On a robot's white head, an arched brim projects over the face. An orange edging should follow its front.

- The brim's outside is part of an ellipse, 27.5 mm half-width and 22.5 mm half-height, running straight back from the face.
- Its front edge lies in a plane raked 39° from vertical, the top standing forward.
- The edging's two feet end 7 mm above the ellipse's centre.
- Behind the front edge, over 20 mm of the brim's outside is free at the crown. Lower down the head's surface comes closer, 12 mm behind the edge at the feet.
- Children will touch it; it carries nothing else.
- Needed: one a year, for indoor use.

The edging is an arch that sits on the outside of the brim like a hoop. It is 1.2 mm thick and 0.15 mm off the brim for glue. Measured straight back it is 8 mm deep, so it stays clear of the head's surface at the feet and gives a useful glue area.

Its front is cut to the same 39° plane as the brim, so the two edges finish together. That plane is also what the piece lies on when printed. The crown then leans 39° from upright, which prints without supports. The rounded outer edge leaves the crown only 0.5 mm of flat on the bed, so the arch is printed with a thin border to hold it down. The border is cut off, and fine abrasive paper smooths what it leaves.

Orange PLA gives the colour directly. A loose arch this thin breaks easily, so it needs care until it is glued; after that the brim backs it.

Children will touch the edging, and with plain edges the rake would leave sharp wedges of only 51° at the crown's outer front edge and at the rear corners of the feet. So every edge that shows is rounded to 0.5 mm. Seen from the side, the feet's corners are rounded to 1 mm, which lets the smaller round run on past them. The edges next to the brim are left plain, since the brim and the glue cover them.

The part in build123d (millimetres):

```python
"""Brim trim. Its front edge lies on z = 0."""

import math
from build123d import *

CUT, KEEP = Mode.SUBTRACT, Mode.INTERSECT
TRIM, GLUE = 1.2, 0.15
BRIM_X, BRIM_H, BRIM_Z, BRIM_FOOT, BRIM_Y, BRIM_RAKE = 27.5, 22.5, 424, 431, -28, 39
BRIM_EDGE = Pos(0, BRIM_Y, BRIM_FOOT) * Rot(BRIM_RAKE - 90, 0, 0)  # the plane of its raked front edge


def outline(points, plane=Plane.XY, r=0):
    """A sketch of one polygon, its corners rounded by r."""
    if sum(a[0] * b[1] - a[1] * b[0] for a, b in zip(points, [*points[1:], points[0]])) < 0:
        points = points[::-1]
    with BuildSketch(plane) as sketch:
        Polygon(*points, align=None)
        if r:
            fillet(sketch.vertices(), r)
    return sketch.sketch


def brim(inner, outer, depth):
    """An arch over the face, between two offsets from the brim's outside, that runs depth straight back from the raked edge."""
    top = BRIM_Z + BRIM_H + 2
    peak = BRIM_Y - (top - BRIM_FOOT) * math.tan(math.radians(BRIM_RAKE))
    with BuildPart() as arch:
        with BuildSketch(Plane.XZ.offset(5)):
            with Locations((0, BRIM_Z)):
                Ellipse(BRIM_X + outer, BRIM_H + outer)
                Ellipse(BRIM_X + inner, BRIM_H + inner, mode=CUT)
        extrude(amount=50)
        extrude(outline([(BRIM_Y, BRIM_FOOT), (BRIM_Y + depth, BRIM_FOOT), (peak + depth, top), (peak, top)], Plane.YZ), amount=40, both=True, mode=KEEP)
    return arch.part


arch = brim(GLUE, GLUE + TRIM, 8)
with BuildPart() as trim:
    with Locations(BRIM_EDGE.inverse()):
        add(arch)
    fillet(trim.edges().filter_by(Axis.X), 1)  # the feet's front and rear corners
    outside = max(trim.faces(), key=lambda face: face.area)
    fillet(outside.edges(), 0.5)  # children touch these; the brim covers the inner ones

result = trim.part
```
